A spinosaurus needs its sail. Yours is the right half; the left half meets it on the sail's middle surface, which leans 3° to the left and bows by about 100 mm with the spine.

Datum is the middle of the base at floor level, X toward the head. The sail runs along the back from X -1,160 to 1,290 and peaks at 3.0 m height near X 140. The ridge of the back is at 2,133 mm at X -800, 2,176 at X 0 and 1,970 at X 900, and is soft foam.

Seven steel tubes, 20 mm thick, stand in the middle surface at about X -785, -495, -235, -5, 275, 605 and 815. Each ends 230 mm below the sail's edge. They carry the wind, up to about 0.7 kPa on the side, and your piece must pass it to them. It should look like skin over bony spines. 20 a year.

The middle surface is the natural parting. Each half has a smooth, slightly bowed back and a sculpted face, so it draws sideways from a two-part mould, and the two halves close round the tubes. I make it in foam, glued to its partner, the tubes and the back.

The tubes lie half in each side, in 10 mm deep channels. The two halves grip them over their whole height in the sail, which is how the wind load gets into the steel. The rear end is the exception: the tube at X -785 reaches only about 40 mm into the sail, so behind X -640 the wind, about 75 N on 0.11 m², goes through the glued foot into the back. It bends the foot with no more than 0.03 MPa, but the brief wants that wind in the tubes, so the rear end misses it as drawn. The tube at X -785 must become 130 mm longer, to end 100 mm below the edge instead of 230, and the channels with it. It then reaches about 170 mm into the sail, over half the height there, as the next tube does, and about 8 mm of foam still covers it on each side.

Each half is 55 to 58 mm thick at the root, less toward the ends of the sail, and thins to 7 mm at the edge between the ribs. These ribs, at a 118 mm pitch and raked 11°, stand up to 15 mm proud. They look like spines, and they stiffen the top 230 mm, where no tube reaches. Between the ribs the edge dips by up to 34 mm. The foot is shaped to the back and pressed 2 mm into it, so the glue line closes.

The model, in CadQuery:

```python
"""Right sail foam."""

import math
import cadquery as cq

TRUNK = [
    (-4450, -765, -1375, 201, 1846, 1866, 8),
    (-4225, -975, -1455, 203, 1909, 1996, 30),
    (-3945, -1230, -1580, 207, 1987, 2116, 48),
    (-3630, -1510, -1710, 189, 2044, 2228, 76),
    (-3335, -1795, -1650, 150, 2072, 2290, 93),
    (-2980, -2040, -1405, 119, 2023, 2300, 112),
    (-2610, -2115, -1050, 87, 1880, 2220, 129),
    (-2240, -1995, -695, 59, 1694, 2090, 150),
    (-1910, -1790, -435, 45, 1558, 2028, 178),
    (-1560, -1515, -220, 31, 1424, 2006, 212),
    (-1210, -1200, -73, 17, 1290, 2030, 250),
    (-800, -800, 10, 0, 1132, 2133, 298),
    (-400, -400, 59, 0, 1005, 2188, 348),
    (0, 0, 83, 0, 1025, 2176, 420),
    (450, 450, 89, 0, 1035, 2090, 440),
    (900, 900, 80, 0, 1045, 1970, 385),
    (1400, 1400, 15, -13, 1145, 1760, 256),
    (1770, 1750, -94, -19, 1210, 1700, 184),
    (2210, 2170, -220, -25, 1368, 1866, 164),
    (2440, 2378, -317, -25, 1432, 1922, 172),
]
TAIL_AT = (-1210, -1910, -2610)  # stations of the three tail hinges
SHOULDER_SWELL = (1010, 88, 170, 36, 60)  # station, degrees, spread along, spread round, height
SAIL = [(-1160, 2075), (-905, 2305), (-710, 2500), (-530, 2670), (-320, 2850), (-60, 2970), (140, 3000), (415, 2920), (650, 2760), (840, 2530), (1030, 2225), (1170, 2015), (1290, 1845)]
SAIL_LEAN, SAIL_ROOT, SAIL_EDGE, SAIL_SUNK = 3, 52, 7, 2  # degrees to the left; half thicknesses, at the root before the one degree that the foot adds; pressed into the back
RIB_PITCH, RIB_RAKE, RIB_HIGH, SCALLOP = 118, 11, 16, 34
CHORD = (50, 50, 3)
LOWER_Z, UPPER_Z = 1560, 1820
UPPER_END = 700
BOX_X = 135
BOX = (180, 130, 80)
TORSO_HOOP = 10
SAIL_TUBE = (20, 4)
NIP = 0.04
SAIL_RODS, SAIL_COVER = (-800, -510, -250, 10, 260, 590, 800), 230


def sin(degrees):
    return math.sin(math.radians(degrees))


def cos(degrees):
    return math.cos(math.radians(degrees))


def tan(degrees):
    return math.tan(math.radians(degrees))


def steps(first, last, pitch):
    """Even steps from first to last, about one pitch apart."""
    count = max(round(abs(last - first) / pitch), 1)
    return [first + (last - first) * k / count for k in range(count + 1)]


def bell(value, middle, spread):
    return math.exp(-(((value - middle) / spread) ** 2))


def ramp(value, start, end):
    """A smooth rise from 0 at start to 1 at end."""
    t = min(max((value - start) / (end - start), 0), 1)
    return t * t * (3 - 2 * t)


def along(rows, s):
    """The values at station s, on smooth curves through rows that begin with their station."""
    k = min(max(sum(row[0] <= s for row in rows) - 1, 0), len(rows) - 2)
    p, a, b, q = rows[max(k - 1, 0)], rows[k], rows[k + 1], rows[min(k + 2, len(rows) - 1)]
    h = b[0] - a[0]
    t = (s - a[0]) / h
    return [(1 + 2 * t) * (1 - t) ** 2 * a[i] + t * t * (3 - 2 * t) * b[i] + h * t * (1 - t) * ((1 - t) * (b[i] - p[i]) / (b[0] - p[0]) - t * (q[i] - a[i]) / (q[0] - a[0])) for i in range(1, len(a))]


def lofted(sections):
    """The solid through a row of sections, each a ring of points, in flat facets."""
    facets = [sections[0], sections[-1]]
    for a, b in zip(sections, sections[1:]):
        for k in range(len(a)):
            facets += [(a[k - 1], a[k], b[k - 1]), (b[k - 1], a[k], b[k])]
    faces = [cq.Face.makeFromWires(cq.Wire.makePolygon(points, close=True)) for points in facets]
    return cq.Solid.makeSolid(cq.Shell.makeShell(faces))


def trunk(s, turn, inset=0.0):
    """A point of the plain trunk: turn is 0 on the back and 90 on the left flank."""
    x, y, heading, low, high, half = along(TRUNK, s)
    across, up = max(half - inset, 5) * sin(turn), max((high - low) / 2 - inset, 5) * cos(turn)
    return cq.Vector(x - across * sin(heading), y + across * cos(heading), (low + high) / 2 + up)


def relief(s, turn):
    """Ridge and shoulder muscles along the back, as a height over the plain trunk."""
    down = abs(turn)
    ridge = 14 * (math.exp(-down / 8) - bell(down, 0, 35))
    at, round_at, long, wide, high = SHOULDER_SWELL
    muscles = high * bell(s, at, long) * bell(down, round_at, wide)
    return ramp(s, TAIL_AT[0] + 90, -900) * ridge + muscles


def hide(s, turn):
    """A point of the sculpted trunk."""
    return trunk(s, turn, -relief(s, turn))


def sail_masts():
    """The room that the sail's tubes take in the foam."""
    return [cq.Solid.makeCylinder(SAIL_TUBE[0] / 2, (end - start).Length + 2, start, end - start) for start, end in sail_rods()]


def sail_middle(s, z):
    root = hide(s, 0)
    return cq.Vector(root.x, root.y + (z - root.z) * tan(SAIL_LEAN), z)


HALF = CHORD[0] / 2


def beside_hoop(s, gap):
    """A plane ahead of a torso hoop's rod, or behind it where the board's box has to pass."""
    x, y, heading = along(TRUNK, s)[:3]
    ahead = cq.Vector(cos(heading), sin(heading), 0)
    offset = (TORSO_HOOP / 2 + gap) * (-1 if 0 < BOX_X - s < BOX[0] else 1)
    return cq.Plane(cq.Vector(x, y, 0) + ahead * offset, xDir=cq.Vector(-sin(heading), cos(heading), 0), normal=ahead)


def sail_rods():
    """Each laps on a tie across the upper chords, the last stands on a stay, and all lean on their hoops."""
    for s in SAIL_RODS:
        plane = beside_hoop(s, SAIL_TUBE[0] / 2 - NIP)
        foot = (UPPER_Z if s < UPPER_END else LOWER_Z) + HALF + TORSO_HOOP - 2 * NIP
        middle = plane.toLocalCoords(sail_middle(s, foot + SAIL_TUBE[0] / 2 * sin(SAIL_LEAN)))
        start = plane.toWorldCoords((middle.x, middle.y, 0))
        way = plane.xDir * sin(SAIL_LEAN) + cq.Vector(0, 0, cos(SAIL_LEAN))
        yield start, start + way * round(along(SAIL, s)[0] - SAIL_COVER - foot, -1)


side = -1

sections = []
for k, s in enumerate(steps(SAIL[0][0], SAIL[-1][0], RIB_PITCH / 5)):
    sunk = cq.Vector(0, 0, SAIL_SUNK)
    root, rib = hide(s, 0) - sunk, abs(sin(180 * k / 5))

    def raked(z):
        ahead = (z - root.z) * tan(RIB_RAKE)
        return cq.Vector(root.x + ahead, sail_middle(s + ahead, z).y, z)

    edge = root.z
    for _ in range(6):
        edge = along(SAIL, raked(edge).x)[0]
    size = ramp(edge - root.z, -120, 320)
    notch = SCALLOP * size * (1 - rib)
    foot = hide(s, side * math.degrees(SAIL_ROOT * size / along(TRUNK, s)[5]) + side) - sunk
    points = []
    for f in (0, 0.05, 0.12, 0.25, 0.5, 0.8, 1):
        thick = SAIL_EDGE + (abs(foot.y - root.y) - SAIL_EDGE) * (0.55 * (1 - f) + 0.45 * (1 - f) ** 6) + RIB_HIGH * size * rib * ramp(f, 0, 0.2) * (1 - 0.4 * f**4)
        points.append(raked(foot.z + (edge - foot.z) * f - notch * f**4) + cq.Vector(0, side * thick, 0))
    sections.append([*points, *(raked(root.z + (edge + 2 - notch - root.z) * f) for f in (1, 0.5, 0))])

result = cq.Workplane(obj=lofted(sections)).cut(cq.Compound.makeCompound(sail_masts()))
```
